This lid closes the encoder end of a small servo motor against hosing (IP65) and takes heat from the circuit board under it.

Take the housing's end face as zero, outward positive. Cable land aside, it is 37.6 mm across, with a straight side 24 mm wide, 19.5 mm from the axis, at 180°. It has three M2 threads, 4.2 mm deep, at radius 16.2 mm and 0°, 135° and 225°. A rubber gasket, 35.3 mm outside, 32.8 mm inside and 1 mm thick, passes inside the screws.

The board's top lies at -4.6 mm. On it sits a soft thermal pad of 6 W/mK, 7.5 x 5 x 2.5 mm, centred at (0.5, 8), which must be pressed to 2 mm. It passes up to 0.6 W. The motor ends at the lid: stay within 10 mm, with no raised screw heads. The frame runs at 100 °C. We build 20,000 a year.

Heat decides the material: the lid must conduct, so it is aluminium, A380, die-cast with the boss in one shot.

The boss ends 2.6 mm below the joint face, which leaves the pad its 2 mm. Its end matches the pad, 7.5 x 5 mm, and its sides have 3° of draft. At 6 W/mK the pad then drops only about 5 K.

The plate is 2.5 mm thick and follows the housing's outline with 1° of draft and a 1.3 mm rounded edge. A recess 0.8 mm deep squeezes the 1 mm gasket by 20%. Round each screw the recess leaves a land of 1.5 mm radius, open outward, so the screws clamp metal on metal and the squeeze doesn't depend on their torque.

The holes are countersunk to 4.4 mm for flush M2 heads. They are drilled after casting.

The part in FreeCAD (millimetres):

```python
"""Encoder cover."""

from math import cos, radians, sin, tan
import FreeCAD as App
import Part
from FreeCAD import Vector

FRAME, CORNER_R = 40, 2
BOLT_CIRCLE = 46
RELIEF_R = 3.75  # clears the heads of the mounting screws
MOUNT_ANGLES = (135, 315)
DRAFT = 1
CAST_R = 0.8
ROUND_R = BOLT_CIRCLE / 2 - RELIEF_R
M2 = (2, 0.4, 1.6, 2.2)
COUNTERSINK_D = 4.4  # ISO 15065, for an ISO 7046 M2
FLANGE_T = 7.5
SHELL_L = 23.5
HOUSING_AT = FLANGE_T + SHELL_L
HOUSING_L = 26
COVER_SCREW_R = 16.2
COVER_ANGLES = (0, 135, 225)
COVER_AT = HOUSING_AT + HOUSING_L
COVER_T, COVER_EDGE_R = 2.5, 1.3
GASKET_RECESS = 0.8
RECESS_D = 35.5
RECESS_DRAFT = 5
COVER_LAND_R = 1.5
DISC_AT = 48
DISC_T = 1
DISC_GAP = 1.5
SENSOR_H = 0.9
BOARD_T = 1
BOARD_AT = DISC_AT + DISC_T + DISC_GAP + SENSOR_H
HEAT_PAD_SIZE, HEAT_PAD_PLACE, HEAT_PAD_SQUEEZE, HEAT_BOSS_DRAFT = (7.5, 5, 2.5), (0.5, 8), 0.5, 3
HEAT_BOSS_H = COVER_AT + GASKET_RECESS - (BOARD_AT + BOARD_T + HEAT_PAD_SIZE[2] - HEAT_PAD_SQUEEZE)


def polar(r, angle):
    return r * cos(radians(angle)), r * sin(radians(angle))


def circle_of(r, angles):
    return [polar(r, a) for a in angles]


def lean(height, draft=DRAFT):
    return height * tan(radians(draft))


COVER_SCREWS = circle_of(COVER_SCREW_R, COVER_ANGLES)


def outline(arcs, z):
    """A closed wire of arcs (x, y, radius, start angle, end angle), with straight lines between them."""
    points = []
    for x, y, r, start, end in arcs:
        offsets = circle_of(r, (start, (start + end) / 2, end))
        points.append([Vector(x + dx, y + dy, z) for dx, dy in offsets])
    edges = []
    for i, arc in enumerate(points):
        edges.append(Part.Arc(*arc).toShape())
        following = points[(i + 1) % len(points)][0]
        if arc[2].distanceToPoint(following) > 1e-6:
            edges.append(Part.LineSegment(arc[2], following).toShape())
    return Part.Wire(edges)


def prism(section, start, end, angle):
    """A section drawn from z = start to end, narrowing by this draft; section takes the inset."""
    inset = lean(abs(end - start), angle)
    return Part.makeLoft([outline(section(0), start), outline(section(inset), end)], True, True)


def round_section(inset=0, edge=CORNER_R):
    """The round encoder housing with its outlet pad, which the corner reliefs run into."""
    r, half = ROUND_R - inset, FRAME / 2 - inset
    x, y = polar(BOLT_CIRCLE / 2, MOUNT_ANGLES[0])
    relief, corner = RELIEF_R + inset, edge - inset
    top = y - relief
    return [
        (0, 0, r, -135, 135),
        (x, y, relief, -45, -90),
        (-half + corner, top - corner, corner, 90, 180),
        (-half + corner, -top + corner, corner, 180, 270),
        (x, -y, relief, 90, 45),
    ]


def land_section(inset=0):
    """A slot around a cover screw, open to the rim."""
    r = COVER_LAND_R - inset
    return [
        (COVER_SCREW_R, 0, r, 90, 270),
        (COVER_SCREW_R + 2 * COVER_LAND_R, 0, r, -90, 90),
    ]


def boss_section(inset=0):
    """The foot of the thermal pad's boss."""
    x, y = HEAT_PAD_PLACE
    r = CAST_R - inset
    dx, dy = (side / 2 + lean(HEAT_BOSS_H, HEAT_BOSS_DRAFT) - inset - r for side in HEAT_PAD_SIZE[:2])
    return [
        (x + dx, y + dy, r, 0, 90),
        (x - dx, y + dy, r, 90, 180),
        (x - dx, y - dy, r, 180, 270),
        (x + dx, y - dy, r, 270, 360),
    ]


def inside_lands(diameter):
    """A round recess less the three lands on which the cover's screws clamp metal to metal."""
    r = diameter / 2
    recess = Part.makeCone(r, r - lean(GASKET_RECESS, RECESS_DRAFT), GASKET_RECESS)
    land = prism(land_section, 0, GASKET_RECESS, -RECESS_DRAFT)
    for angle in COVER_ANGLES:
        recess = recess.cut(land.rotated(Vector(0, 0, 0), Vector(0, 0, 1), angle))
    return recess


def edges_at(shape, z):
    return [e for e in shape.Edges if all(abs(v.Z - z) < 1e-4 for v in e.Vertexes)]


def cover_body():
    body = prism(lambda inset: round_section(inset + lean(HOUSING_L)), 0, COVER_T, DRAFT)
    body = body.makeFillet(COVER_EDGE_R, edges_at(body, COVER_T))
    # recess for the gasket
    body = body.cut(inside_lands(RECESS_D))
    # boss for the thermal pad
    boss = prism(boss_section, GASKET_RECESS, GASKET_RECESS - HEAT_BOSS_H, HEAT_BOSS_DRAFT)
    body = body.fuse(boss).removeSplitter()
    centre = Vector(*HEAT_PAD_PLACE, GASKET_RECESS)
    foot = [e for e in edges_at(body, GASKET_RECESS)
            if e.Vertexes[0].Point.distanceToPoint(centre) < HEAT_PAD_SIZE[0]]
    return body.makeFillet(CAST_R, foot)


result = cover_body()
down = Vector(0, 0, -1)
hole_r, sink_r = M2[3] / 2, COUNTERSINK_D / 2
sink_h = sink_r - hole_r  # 90 degree countersink
for x, y in COVER_SCREWS:
    # the countersink runs on 1 mm above the cover
    sink = Part.makeCone(sink_r + 1, hole_r, sink_h + 1, Vector(x, y, COVER_T + 1), down)
    hole = Part.makeCylinder(hole_r, COVER_T, Vector(x, y, COVER_T - sink_h), down)
    result = result.cut(sink.fuse(hole))

Part.show(result)
```
